In an imaging rig the camera looks straight down and hangs from a moving carriage. This plate is screwed to the camera's base and slides up into the carriage from below.

Datum: the plate's face against the camera, and the carriage's top.

- Carriage: 28 mm high. Its groove is 39 mm wide at the datum face and narrows backward at 45° to a 31 mm mouth. In front of the face the groove is closed by a wall 8 mm thick.
- The carriage travels along a fixed cover, 11 mm behind the face. The plate and its screw must pass in front of it. Down the cover's middle runs a flute for the knob, 18 mm wide and 4 mm deep; screw heads in it stand 1.65 mm high.
- A clamping screw presses from the right, 6.5 mm behind the face and 10 mm down.
- A safety screw with a 2.8 mm tip enters 2 mm from the left, 6.5 mm behind the face and 23 mm down.
- An M5 knob with a 15 mm head screws in from above and must rest on the carriage, so that the camera can't fall when the clamp is open.
- Cameras: 1/4-20 socket, 30 mm from the lens axis. The screw's head is 12 mm across and 4 mm high. The socket is up to 20 mm from the camera's back on common bodies and up to 36 mm on deep ones. The back must stay below the carriage.
- Heaviest camera: 4 kg. Make 40 a year.

A camera's back may not rise past 28 mm, where the carriage ends. Sockets 20 and 36 mm from the back therefore need holes 48 and 64 mm down. The plate is 74 mm long to hold both.

It is 6061, milled from behind with both flanks in one set-up. The wide side is 37.9 mm and lies against the camera; 45° flanks lead to a 30 mm neck, which passes the 31 mm mouth. Thickness is 10 mm, which leaves 1 mm to the cover. Each camera hole has a seat 13 mm across and 5 mm deep, so the screw's head lies inside the plate.

The weight acts 35 mm from the plate's middle: 39 N x 35 = 1,370 N mm. Counting only the 17 mm of width beside a seat, 17 x 10² / 6 = 283 mm³, and the stress is 5 MPa.

The M5 thread stands 5 mm behind the face, so the knob's head overhangs the carriage by 2.5 mm in front. At the back it reaches 12.5 mm behind the face, which is 1.5 mm into the cover's flute and 0.85 mm short of the screw heads there. A 3.4 mm hole in the left edge receives the safety screw.

The model, in FreeCAD:

```python
"""Camera plate. Hangs from z = 0; the camera lies against y = 0."""

import math
import FreeCAD as App
import Part
from FreeCAD import Vector

PITCH = {2: 0.4, 3: 0.5, 4: 0.7, 5: 0.8, 6: 1, 8: 1.25}
CLEARANCE = {2: 2.4, 3: 3.4, 4: 4.5, 5: 5.5, 6: 6.6}
DRILL_POINT = 118
DOVETAIL_W, DOVETAIL_LAND = 38, 0.5
CARRIAGE_L = 28
CARRIAGE_PLAY = 0.1
CAMERA_PLATE_Y, CAMERA_PLATE_T, CAMERA_PLATE_L, CAMERA_PLATE_NECK = -29.5, 10, 74, 30
CAMERA_SCREW_Z, DEEP_CAMERA_SCREW_Z, CAMERA_SCREW_SEAT_D, CAMERA_SCREW_SEAT = 48, 64, 13, 5  # for sockets up to 20 and 36 from the camera's back
CLAMP_SCREW_Y = -23
SAFETY_Z = -9
SAFETY_IN = 2
STOP_KNOB_THREAD_L = 9
DOWN = Vector(0, 0, -1)
RIGHT = Vector(1, 0, 0)
BACK = Vector(0, 1, 0)


def tan(degrees):
    return math.tan(math.radians(degrees))


def drilled(at, into, d, depth):
    """A blind hole that ends in the drill's point."""
    hole = Part.makeCylinder(d / 2, depth, at, into)
    point = Part.makeCone(d / 2, 0, d / 2 / tan(DRILL_POINT / 2), at + into * depth, into)
    return hole.fuse(point)


def tap_drill(d):
    return round(round((d - PITCH[d]) / 0.05) * 0.05, 2)


def tapped(at, into, d, depth):
    """A blind thread, drilled two pitches deeper."""
    hole = drilled(at, into, tap_drill(d), depth + 2 * PITCH[d])
    return hole.fuse(Part.makeCylinder(d / 2, depth, at, into))


SAFETY_Y = CLAMP_SCREW_Y
PLATE_FLANK_W = DOVETAIL_W - CARRIAGE_PLAY

half = [
    (PLATE_FLANK_W / 2, 0),
    (PLATE_FLANK_W / 2, DOVETAIL_LAND),
    (CAMERA_PLATE_NECK / 2, DOVETAIL_LAND + (PLATE_FLANK_W - CAMERA_PLATE_NECK) / 2),
    (CAMERA_PLATE_NECK / 2, CAMERA_PLATE_T),
]
points = [Vector(x, y, 0) for x, y in half] + [Vector(-x, y, 0) for x, y in reversed(half)]
profile = Part.Face(Part.makePolygon(points + points[:1]))
plate = profile.extrude(DOWN * CAMERA_PLATE_L)

for z in (CAMERA_SCREW_Z, DEEP_CAMERA_SCREW_Z):
    plate = plate.cut(Part.makeCylinder(CLEARANCE[6] / 2, CAMERA_PLATE_T, Vector(0, 0, -z), BACK))
    plate = plate.cut(Part.makeCylinder(CAMERA_SCREW_SEAT_D / 2, CAMERA_SCREW_SEAT, Vector(0, CAMERA_PLATE_T - CAMERA_SCREW_SEAT, -z), BACK))

plate = plate.cut(tapped(Vector(0, CAMERA_PLATE_T / 2, 0), DOWN, 5, STOP_KNOB_THREAD_L + 1.5))

safety = Vector(-CAMERA_PLATE_NECK / 2, SAFETY_Y - CAMERA_PLATE_Y, SAFETY_Z - CARRIAGE_L / 2)
plate = plate.cut(drilled(safety, RIGHT, CLEARANCE[3], SAFETY_IN + 1))

result = plate.removeSplitter()
Part.show(result)
```
